The case hangs under a robot's wrist housing and holds the drive that turns the tool. Datum: the tool axis, and the flat joint with the housing above.

- Reducer, from below: pilot 210 mm, entering 8 mm, with an O-ring round it that seals in the case; flange 250 mm with eight M10 screws on a 232 mm circle.
- Centre gear on the tool axis: 192 mm across, 12 to 32 mm above the reducer's seat. Its bearing, 65 × 85 × 10, lies 35 to 45 mm above that seat.
- A 48 mm tube passes through the top, with a seal 80 mm across and 10 high.
- Motor, from above on the joint's level: pilot 110 mm, four M8 on 145 mm. Its pinion, 56 mm across, reaches 10 to 46 mm down, 120 mm from the tool axis.
- Zero pin, which sets the tool's turn to zero: 10 mm, from the gripper below, 100 mm forward of the tool axis and 160 mm to the motor's side.
- Load: 4.4 kN hanging, 2.45 kN m tilting and 2.45 kN m of torque.
- Grease-filled and dust-tight. Room: 220 mm forward, 180 and 140 mm sideways.
- 300 a year.

Gear bearing, reducer pilot and motor pilot must agree, so one block carries them all. I mill it from 6061-T6 plate, 56 mm thick: 45 mm up to the top of the bearing, and 11 for the seal above it. The seal's bore is 80 mm and the bearing's 85, which leaves the bearing a 2.5 mm shoulder.

The gear room is 198 mm wide and the pinion's bore 62, so both gears clear by 3 mm. The pinion's bore stops 8 mm short of the underside and stays closed to the dust. I set the motor 22.5° off the forward line, midway between two reducer screws; that leaves about 10 mm of metal between their threads and the pinion's bore.

Six M12 screws, sunk 21 mm from below, hold the case to the housing. Two 10 mm dowels, reamed with the housing, fix its place. An O-ring groove seals the motor, and two ports let grease in and out.

The model, in CadQuery:

```python
"""Gear case."""

from math import cos, radians, sin
import cadquery as cq

LEAD_IN = 1
PILOT_PLAY = 0.06
MOTOR_PLAY = 0.03
PRESS = 0.03
ZERO_PIN = 10
PITCH = {8: 1.25, 10: 1.5}
CLEAR = {12: 13.5}
HEAD = {12: 18}  # ISO 4762
CENTRE = [(0, 0)]


def polar(radius, angle):
    return radius * cos(radians(angle)), radius * sin(radians(angle))


def ring(circle, count, start=0):
    return [polar(circle / 2, start + 360 * k / count) for k in range(count)]


def facing(way, x=0, y=0, z=0):
    """A face at that point that looks along way."""
    return cq.Plane((x, y, z), (0, 0, 1) if way[0] else (1, 0, 0), way)


MOTOR_PILOT, MOTOR_CIRCLE = 110, 145
REDUCER_BODY, REDUCER_CIRCLE, REDUCER_SCREWS = 210, 232, 8
J4_CENTRES = 2 * (94 + 26) / 2
J4_MOTOR_ANGLE = -22.5
BEARING_OUTSIDE, BEARING_WIDTH = 85, 10
SEAL_OUTSIDE = 80
MOTOR_GROOVE = (2.3, 4)
GEAR_CASE, GEAR_CASE_ROOF = 56, 21
GEAR_CASE_PLAN = [(-140, -172, 130), (212, -172, 50), (212, 20, 80), (150, 134, 50), (-140, 134, 90)]
GEAR_CASE_SCREWS = [(-62, -132), (40, -152), (172, -150), (-92, 102), (128, 104), (184, 44)]
GEAR_CASE_DOWELS, J4_ZERO = [(-15, -150), (50, 114)], (100, -160)


def turned(profile, face):
    """A solid of revolution about the face's normal, from (diameter, z) corners."""
    x, y, z = face.origin.toTuple()
    points = [(d / 2, height) for d, height in profile]
    return cq.Workplane("XZ", origin=(x, y, z)).polyline(points).close().revolve(360, (0, 0), (0, 1))


def drill(face, points, d, depth):
    return cq.Workplane(face).pushPoints(points).circle(d / 2).extrude(-depth)


def tap(face, points, d, depth):
    """A threaded hole with its deeper tapping drill."""
    core = drill(face, points, round(d - PITCH[d], 1), depth + 3 * PITCH[d])
    return core.union(drill(face, points, d, depth))


def from_behind(points):
    """The points as a far face sees them."""
    return [(x, -y) for x, y in points]


J4_MOTOR_AT = polar(J4_CENTRES, J4_MOTOR_ANGLE)
TOP = facing((0, 0, 1))
J4_SEAT, J4_MOTOR = facing((0, 0, -1), z=-GEAR_CASE), facing((0, 0, 1), *J4_MOTOR_AT)
J4_INLET, J4_VENT = facing((0, 1, 0), 35, 134, -33), facing((-1, 0, 0), -140, 30, -33)

# a piece of its own under the wrist housing
case = cq.Workplane("XY").polyline([(x, y) for x, y, r in GEAR_CASE_PLAN]).close().extrude(-GEAR_CASE)
for x, y, r in GEAR_CASE_PLAN:
    case = case.edges(cq.selectors.NearestToPointSelector((x, y, -GEAR_CASE / 2))).fillet(r)

# reducer pilot, gear room, gear bearing and tube seal
pilot = REDUCER_BODY + PILOT_PLAY
bearing = BEARING_OUTSIDE - PRESS
shoulder = BEARING_WIDTH - GEAR_CASE_ROOF
case = case.cut(turned([
    (0, -GEAR_CASE),
    (pilot + 2 * LEAD_IN, -GEAR_CASE),
    (pilot, LEAD_IN - GEAR_CASE),
    (pilot, 10 - GEAR_CASE),
    (198, 10 - GEAR_CASE),
    (198, -GEAR_CASE_ROOF),
    (bearing + 2 * LEAD_IN, -GEAR_CASE_ROOF),
    (bearing, LEAD_IN - GEAR_CASE_ROOF),
    (bearing, shoulder),
    (SEAL_OUTSIDE, shoulder),
    (SEAL_OUTSIDE, -LEAD_IN),
    (SEAL_OUTSIDE + 2 * LEAD_IN, 0),
    (0, 0),
], TOP))

# motor pilot and way through
pilot = MOTOR_PILOT + MOTOR_PLAY
case = case.cut(turned([
    (0, 0),
    (pilot + 2 * LEAD_IN, 0),
    (pilot, -LEAD_IN),
    (pilot, -6),
    (62, -6),
    (62, 8 - GEAR_CASE),
    (0, 8 - GEAR_CASE),
], J4_MOTOR))

# for an O-ring under the motor flange
depth, width = MOTOR_GROOVE
inside = MOTOR_PILOT + 8
case = case.cut(cq.Workplane(J4_MOTOR).circle(inside / 2 + width).circle(inside / 2).extrude(-depth))

# reducer and motor screws
case = case.cut(tap(J4_SEAT, ring(REDUCER_CIRCLE, REDUCER_SCREWS), 10, 19))
case = case.cut(tap(J4_MOTOR, ring(MOTOR_CIRCLE, 4, 45), 8, 13))

# fixing screws
case = case.cut(drill(J4_SEAT, from_behind(GEAR_CASE_SCREWS), CLEAR[12], GEAR_CASE))
case = case.cut(drill(J4_SEAT, from_behind(GEAR_CASE_SCREWS), HEAD[12] + 2, 21))

# dowels, reamer ways and zero pin
case = case.cut(drill(TOP, GEAR_CASE_DOWELS, 10, 16))
case = case.cut(drill(J4_SEAT, from_behind(GEAR_CASE_DOWELS), 11, GEAR_CASE - 14))
case = case.cut(drill(J4_SEAT, from_behind([J4_ZERO]), ZERO_PIN, 15))

# grease ports and grease ways
for face, depth in [(J4_INLET, 45), (J4_VENT, 49)]:
    case = case.cut(tap(face, CENTRE, 10, 12)).cut(drill(face, CENTRE, 6, depth))

result = case
```
